- Main frame of a racing quadcopter; it carries everything else. 2,000 a year.
- Datum: midway between the motors, nose toward -y.
- Motors at (±82.5, ±65) mm. Each has four M3 screws on radii of 8 and 9.5 mm by turns, either way round, and a 3 mm shaft that ends 0.5 mm below the plate's upper face.
- Six M3 standoffs at x = ±14.75, y = -68, -26 and 59.5.
- 36 mm square boards, M3 on a 30.5 mm square about the datum.
- Side plates 1.2 mm thick with 4.8 mm tabs at x = ±14.75, y = -62.3 and -31.8.
- A 20 x 1 mm battery strap crosses at y = 0 and passes down at x = ±13.
- A 24 x 13 mm speed controller sits between each motor and the body.
- Loads: 10 N lift at each motor, 10 N from the battery, and a 200 N knock at any one motor.
- Every gram counts. Carbon fibre can't be worked here.

The 200 N knock decides this plate. Glass-epoxy laminate, 4 mm thick, is strong for its mass and springs back. Drilling and routing it in one set-up keeps the hole patterns true to each other.

Arms are 26 mm wide. A window under each speed controller saves mass and narrows toward the body, where bending grows. At 49.5 mm from the motor 21.9 mm remains: 21.9 x 4² / 6 x 345 MPa = 20.1 N m, or 407 N at the motor. That strength holds along the weave. With the sheet cut square the arms run 30° off it, where woven glass can lose up to half: about 200 N, which leaves no margin, so an arm must be tested at 200 N before the plate is made in numbers.

The waist is the weak spot. Between its centre window and the two 2.6 mm strap slots it keeps 17.8 mm, and a knock on one arm twists it as well, so it needs a test.

Each motor gets four short radial slots that accept either hole spacing both ways round, and a 7.5 mm hole that clears the shaft's end. Tab slots are 1.4 mm wide, 0.2 over the side plates.

The part in build123d (millimetres):

```python
"""Bottom plate."""

from math import acos, atan2, cos, degrees, radians, sin
from build123d import *

MOTOR_X, MOTOR_Y, ARM_SWEEP, ARM_W = 82.5, 65, 30, 26
BODY_W, NOSE_Y, TAIL_Y, SHOULDER_Y = 36, -74.5, 63.5, 47.3
NOSE_NOTCH_W, NOSE_NOTCH_DEPTH = 8, 2
BOTTOM_T = 4
SIDE_T = 1.2
POST_X = 14.75
POST_ROWS = (-68, -26, 59.5)
M3_CLEAR = 3.2
TAB_ROWS = (-62.3, -31.8)
TAB_SLOT = (6, SIDE_T + 0.2)
STACK_PITCH = 30.5  # flight controller standard, M3 on a 30.5 square
FOOT_RADII, FOOT_CLEAR_D = (8, 9.5), 7.5  # 22xx motor foot, M3 at 16 and 19
BOTTOM_WINDOWS = [(0, 0, 13, 20, 3), (0, 50.5, 19, 17, 4)]  # under the boards and the receiver
STRAP_X = 13
STRAP_W = 20
STRAP_SLOTS = [(s * STRAP_X, 0, 2.6, STRAP_W + 1, 1.3) for s in (-1, 1)]
NOSE_WINDOW = [(4.5, -65, 4), (11, -39, 4)]  # x, y, corner radius; under the camera
ARM_WINDOW = [(-49.5, 2), (-33.5, 5)]  # under the speed controller; it narrows toward the root, where the arm bends most
ROTORS = [("front right", -1, -1, -1, -40.5, 58), ("rear left", 1, 1, -1, -63.3, 56), ("front left", 1, -1, 1, 43.5, 27), ("rear right", -1, 1, 1, 58.8, 41)]
POSTS = [(s * POST_X, y) for y in POST_ROWS for s in (-1, 1)]
STACK = [(a * STACK_PITCH / 2, b * STACK_PITCH / 2) for b in (-1, 1) for a in (-1, 1)]
TABS = [(s * POST_X, y) for y in TAB_ROWS for s in (-1, 1)]


def polar(radius, angle):
    return radius * cos(radians(angle)), radius * sin(radians(angle))


ARMS = [Pos(sx * MOTOR_X, sy * MOTOR_Y) * Rot(0, 0, degrees(atan2(sy * sin(radians(ARM_SWEEP)), sx * cos(radians(ARM_SWEEP))))) for _, sx, sy, *_ in ROTORS]


def outline(corners):
    """A polygon through (x, y, radius), each corner rounded by its radius."""
    with BuildSketch(mode=Mode.PRIVATE) as sketch:
        Polygon(*[c[:2] for c in corners], align=None)
        for x, y, radius in corners:
            if radius:
                fillet(sketch.vertices().sort_by_distance((x, y, 0))[0], radius)
    return sketch.sketch


def both_sides(flank):
    """A row of corners, and its mirror image about x = 0."""
    return flank + [(-x, *rest) for x, *rest in flank[::-1]]


def windows(rows):
    """Rounded windows and slots from (x, y, width, length, radius)."""
    with BuildSketch(mode=Mode.PRIVATE) as sketch:
        for x, y, width, length, radius in rows:
            with Locations((x, y)):
                if 2 * radius < min(width, length):
                    RectangleRounded(width, length, radius)
                else:
                    SlotOverall(max(width, length), 2 * radius, rotation=90 * (length > width))
    return sketch.sketch


def foot_slots():
    """Four slots for either motor foot, and room for the shaft's end."""
    with BuildSketch(mode=Mode.PRIVATE) as sketch:
        Circle(FOOT_CLEAR_D / 2)
        with PolarLocations(sum(FOOT_RADII) / 2, 4, 45):
            SlotCenterToCenter(FOOT_RADII[1] - FOOT_RADII[0], M3_CLEAR)
    return sketch.sketch


def arm_window():
    """Two round ends and their tangents."""
    (root_x, root_r), (tip_x, tip_r) = ARM_WINDOW
    flank = degrees(acos((root_r - tip_r) / (tip_x - root_x)))
    with BuildSketch(mode=Mode.PRIVATE) as sketch:
        with BuildLine():
            root = CenterArc((root_x, 0), root_r, flank, 360 - 2 * flank)
            tip = CenterArc((tip_x, 0), tip_r, -flank, 2 * flank)
            Line(root @ 1, tip @ 0)
            Line(tip @ 1, root @ 0)
        make_face()
    return sketch.sketch


half, slope = BODY_W / 2, sin(radians(ARM_SWEEP)) / cos(radians(ARM_SWEEP))
dx, dy = polar(ARM_W / 2, 90 + ARM_SWEEP)
outer, inner = (MOTOR_X + dx, MOTOR_Y + dy), (MOTOR_X - dx, MOTOR_Y - dy)
arm = [(half, inner[1] - (inner[0] - half) * slope, 3), (*inner, 0), (*outer, 0), (outer[0] - (outer[1] - SHOULDER_Y) / slope, SHOULDER_Y, 5), (half, SHOULDER_Y, 2)]
nose = [(NOSE_NOTCH_W / 2, NOSE_Y + NOSE_NOTCH_DEPTH, 3), (NOSE_NOTCH_W / 2 + 3.5, NOSE_Y, 4), (half, NOSE_Y, 5)]
flank = nose + [(x, -y, r) for x, y, r in arm[::-1]] + arm + [(half, TAIL_Y, 3.5)]
with BuildPart() as plate:
    with BuildSketch():
        add(outline(both_sides(flank)))
        with Locations(*ARMS):
            Circle(ARM_W / 2)  # arm tips
        with Locations(*ARMS):
            add(foot_slots(), mode=Mode.SUBTRACT)
            add(arm_window(), mode=Mode.SUBTRACT)
        add(outline(both_sides(NOSE_WINDOW)), mode=Mode.SUBTRACT)
        add(windows(BOTTOM_WINDOWS + STRAP_SLOTS), mode=Mode.SUBTRACT)
        with Locations(*TABS):
            SlotOverall(*TAB_SLOT, rotation=90, mode=Mode.SUBTRACT)
    extrude(amount=BOTTOM_T)
    with Locations(*POSTS, *STACK):
        Hole(M3_CLEAR / 2)

result = plate.part
```
